- Purpose: rear end of a small valved coupling, carrying liquid from the valve to a screwed tube fitting.
- Datum: the coupling's mouth, y rearward on the axis, mm. Whole coupling at most 35 long and 15 wide.
- Housing, glass-filled PP: shoulder at y=16.9, spigot ø9.4 to y=18.4, then ø8.6 to y=20.6, with a bore of about ø7. The joint is permanent and leak-tight.
- Valve stem's foot: spoked disc ø6.85, y=21.0–21.7, pushed rearward by up to 35 N; liquid passes between the spokes.
- Fitting: 1/4-28 UNF nut, flat-bottom port 6.4–8.5 deep, tube 1/16 to 1/8 in. At 0.4 N·m the ferrule presses with up to 450 N. Fingers hold this part meanwhile.
- Passage no tighter than ø1.
- Water, 70% ethanol, dilute bleach; vacuum to 1 bar; 0–49 °C.
- 100,000 needed a year.

The nut sets the strength. The floor is 2.5 mm thick, so 450 N shears it at 450 / (π × 6.35 × 2.5) = 9 MPa; its bending is to be tested. The port is 6.5 mm deep. Its 1.2 mm hole lets a 1/16 in tube seat round it, and a funnel leads in from the valve side.

Glass-filled PP matches the housing, so the two can be welded ultrasonically. The socket narrows to 9.1 mm, and the 9.4 mm spigot melts its way in over 1 mm. The melt collects in a 0.9 mm long trap. Behind that, an 8.7 mm bore fits the pilot closely and keeps the melt out of the passage. Its gap of 0.05 mm all round still lets liquid creep into the trap, so the weld alone seals the joint.

The stem's foot presses into a 6.8 mm bore with 0.05 mm of interference.

An unscrewing core moulds the thread. Grip ribs on the barrel run straight across to their mirror images, so two side slides can draw off without undercuts. An end flange, 10.4 mm across, closes the ribbed length.

The part in FreeCAD (millimetres):

```python
"""Termination."""

import math
import FreeCAD as App
import Part
from FreeCAD import Vector

LENGTH = 30.7
PLAY = 0.2
LEAD_IN = 0.3
PANEL_DEPTH, PANEL_CORNER_R = 0.2, 0.35
AXIS_HEIGHT = 6.4
SEAM_Y, SEAM_GAP = 16.9, 0.1
SPIGOT_D, SPIGOT_END, PILOT_D, PILOT_END = 9.4, 18.4, 8.6, 20.6
WELD_LENGTH, WELD_BITE, FLASH_TRAP = 1.0, 0.3, 0.9
CHAMBER_D = 6.8
FOOT_Y = 21.0
FOOT_LENGTH = 0.7
FOOT_END = FOOT_Y + FOOT_LENGTH
COLLAR_D, COLLAR_END_D, COLLAR_END = 11.2, 10.7, 22.4
FLANGE_D, FLANGE_WIDTH, EDGE_BLEND = 10.4, 1.1, 0.15
RIBS, RIB_WIDTH, RIB_CREST_D, RIB_ROOT_D, RIB_BLEND = 12, 1.5, 10.1, 8.2, 0.25
RUNOUT_D, RUNOUT_LENGTH = 8.0, 0.4
COLLAR_PANEL_Y = 20.0
COLLAR_PANEL = (7.0, 2.4)
PORT_D = 6.35
PORT_DEPTH = 6.5
PORT_CHAMFER = 0.4
FLOOR_HOLE_D, FUNNEL_D, FUNNEL_DEPTH = 1.2, 3.0, 0.7  # a 1/16 in tube seats round the hole
COLLAR_Y = SEAM_Y + SEAM_GAP
FLOOR_Y = LENGTH - PORT_DEPTH


def turned(*corners):
    """A solid of revolution about the flow axis, from (diameter, y) corners."""
    points = [Vector(d / 2, y, 0) for d, y in corners]
    profile = Part.Face(Part.makePolygon(points + points[:1]))
    return profile.revolve(Vector(0, 0, 0), Vector(0, 1, 0), 360)


def sunk_panel(skin, y, size):
    """What a label panel takes out of the underside of a round body."""
    width, height = size
    panel = Part.makeBox(width, height, AXIS_HEIGHT,
                         Vector(-width / 2, y - height / 2, -AXIS_HEIGHT / 3 - AXIS_HEIGHT))
    corners = [e for e in panel.Edges if abs(e.Length - AXIS_HEIGHT) < 1e-6]
    panel = panel.makeFillet(PANEL_CORNER_R, corners)
    return panel.cut(skin.translated(Vector(0, 0, PANEL_DEPTH)))


def termination_bore():
    """Weld socket and flash trap, bore for the pilot, seat of the stem's foot, funnel, floor hole and port."""
    guide_d, weld_d, pilot_d = SPIGOT_D + PLAY / 2, SPIGOT_D - WELD_BITE, PILOT_D + PLAY / 2
    weld_y, trap_end, socket_end = SPIGOT_END - WELD_LENGTH, SPIGOT_END + FLASH_TRAP, PILOT_END + PLAY
    return turned((0, COLLAR_Y), (guide_d, COLLAR_Y), (guide_d, weld_y - PLAY), (weld_d, weld_y), (weld_d, trap_end), (pilot_d, trap_end + PLAY),
                  (pilot_d, socket_end), (CHAMBER_D + 2 * LEAD_IN, socket_end), (CHAMBER_D, socket_end + LEAD_IN), (CHAMBER_D, FOOT_END),
                  (FUNNEL_D, FOOT_END), (FLOOR_HOLE_D, FOOT_END + FUNNEL_DEPTH), (FLOOR_HOLE_D, FLOOR_Y),
                  (PORT_D, FLOOR_Y), (PORT_D, LENGTH - PORT_CHAMFER), (PORT_D + 2 * PORT_CHAMFER, LENGTH), (0, LENGTH))


def toward(centre, radius, point):
    """The point of a circle that lies nearest to another point, inside or outside it."""
    return centre + (point - centre).normalize() * radius


def arc(centre, start, end):
    """The shorter arc about centre from start to end."""
    middle = toward(centre, (start - centre).Length, (start + end) * 0.5)
    return Part.Arc(start, middle, end).toShape()


def rib_profile(y):
    """The section of the grip ribs and their root, square to the flow axis at y."""
    half, root_r = RIB_WIDTH / 2, RIB_ROOT_D / 2
    reach, blend_r = half + RIB_BLEND, root_r + RIB_BLEND
    axis, side_rib = Vector(0, y, 0), Vector(rib_r, y, 0)
    # Angle from a rib's centre to the centre of the blend between its round end and the root
    swing = math.acos((rib_r**2 + blend_r**2 - reach**2) / (2 * rib_r * blend_r))

    # One quarter, from the rib on X up to the rib on Z
    quarter = []
    for step in range(1, RIBS // 4 + 1):
        angle = math.radians(step * 360 / RIBS)
        rib = Vector(rib_r * math.cos(angle), y, rib_r * math.sin(angle))

        # The straight flank rises from the rib on X at the first step, then from the root
        centre, radius = (side_rib, half) if step == 1 else (axis, root_r)
        x = rib.x + reach
        blend = Vector(x, y, math.sqrt((radius + RIB_BLEND)**2 - (x - centre.x)**2))
        foot = toward(centre, radius, blend)
        flank = Vector(rib.x + half, y, blend.z)
        shoulder = Vector(rib.x + half, y, rib.z)
        if step == 1:
            side_crest = Part.Arc(Vector(foot.x, y, -foot.z), Vector(RIB_CREST_D / 2, y, 0), foot).toShape()
        else:
            quarter.append(arc(axis, root_start, foot))
        quarter += [arc(blend, foot, flank), Part.LineSegment(flank, shoulder).toShape()]

        # The round end runs back down to the root
        if step < RIBS // 4:
            blend = Vector(blend_r * math.cos(angle + swing), y, blend_r * math.sin(angle + swing))
            tip, root_start = toward(rib, half, blend), toward(axis, root_r, blend)
            quarter += [arc(rib, shoulder, tip), arc(blend, tip, root_start)]
    top_crest = Part.Arc(shoulder, Vector(0, y, RIB_CREST_D / 2), Vector(-shoulder.x, y, shoulder.z)).toShape()

    origin, x_dir, z_dir = Vector(0, 0, 0), Vector(1, 0, 0), Vector(0, 0, 1)
    right = quarter + [e.mirror(origin, z_dir) for e in quarter] + [side_crest]
    edges = right + [e.mirror(origin, x_dir) for e in right] + [top_crest, top_crest.mirror(origin, z_dir)]
    return Part.Face(Part.Wire(Part.sortEdges(edges)[0]))


flange_y, rib_r = LENGTH - FLANGE_WIDTH, (RIB_CREST_D - RIB_WIDTH) / 2
termination = turned((0, COLLAR_Y), (COLLAR_D, COLLAR_Y), (COLLAR_END_D, COLLAR_END), (RUNOUT_D, COLLAR_END + RUNOUT_LENGTH),
                     (RUNOUT_D, flange_y - RUNOUT_LENGTH), (FLANGE_D, flange_y), (FLANGE_D, LENGTH), (0, LENGTH))
rims = [e for e in termination.Edges if isinstance(e.Curve, Part.Circle) and e.Curve.Radius > RIB_CREST_D / 2]
termination = termination.makeFillet(EDGE_BLEND, rims)
panel = sunk_panel(termination, COLLAR_PANEL_Y, COLLAR_PANEL)
termination = termination.cut(panel).cut(panel.mirror(Vector(0, 0, 0), Vector(0, 0, 1)))

# Grip ribs: each runs straight across to its mirror image, so that the slides draw off along Z
ribs = rib_profile(COLLAR_END - EDGE_BLEND).extrude(Vector(0, flange_y - COLLAR_END + 2 * EDGE_BLEND, 0))
termination = termination.fuse(ribs).removeSplitter()
termination = termination.cut(termination_bore())

result = termination
Part.show(result)
```
